- Hinge pin for the four joints of an excavator's bucket linkage; 2,400 a year.
- Each joint has two outer plates, 25 mm thick and 222 mm apart, with 50 mm bores. Between them run self-lubricating bronze bushes of 50 mm bore, 60 mm long.
- The pin must not turn in the outer plates, and the plates must not spread. On one end sits a 12 mm locking plate with a 40.1 mm hole, bolted to the outer plate 75 mm off the axis. On the other sits a 12 mm keeper plate with a 13.5 mm hole on the axis.
- Worst joint: a cylinder eye 70 mm wide pushes the middle with 174 kN. Up to 140 kN of this goes to the outer plates, the rest to bushes centred 66 mm either side.
- Mud, grit and shock.

Bending settles the steel. In the worst joint the moment at mid-length is 70 × 123.5 + 17 × 66 − 87 × 17.5 = 8.2 kNm. On a 49.85 mm pin that is about 670 MPa at the surface. Structural steel would yield, so the pin is 42CrMo4, turned, induction hardened and ground. The hard skin takes the peak and also the wear in the bushes. This joint still needs a fatigue test.

The body is 272 mm long, flush with the outer faces of the plates, and 0.15 mm under the 50 mm bores so that it slides in. A 3 mm chamfer leads it through the bushes.

One end carries a 40 mm spigot, 17 mm long, left soft so that the locking plate can be welded on. Even soft, 42CrMo4 cracks beside a cold weld, so the spigot is preheated to about 250 °C and cooled slowly. The other end has an M12 thread, 26 mm deep, for the keeper's bolt. With a plate at each end the outer plates cannot spread.

CAD program (CadQuery, mm):

```python
"""Link pin."""

import cadquery as cq

LUG = 25
LINK_PIN, PIN_PLAY = 50, 0.15
SPIGOT = 40
FLAG = 12
ARM_BOSS_W = 220
LINK_SPAN = ARM_BOSS_W + 2 + 2 * LUG

r = (LINK_PIN - PIN_PLAY) / 2
body = (
    cq.Workplane("XY", origin=(0, 0, -LINK_SPAN))
    .circle(r)
    .extrude(LINK_SPAN)
    .faces("<Z")
    .edges()
    .chamfer(3)
)
spigot = (
    cq.Workplane("XY")
    .circle(SPIGOT / 2)
    .extrude(FLAG + 5)
    .faces(">Z")
    .edges()
    .chamfer(2)
)

d = 12
depth = 26

result = body.union(spigot).faces("<Z").workplane(origin=(0, 0, -LINK_SPAN)).hole(d, depth)
```
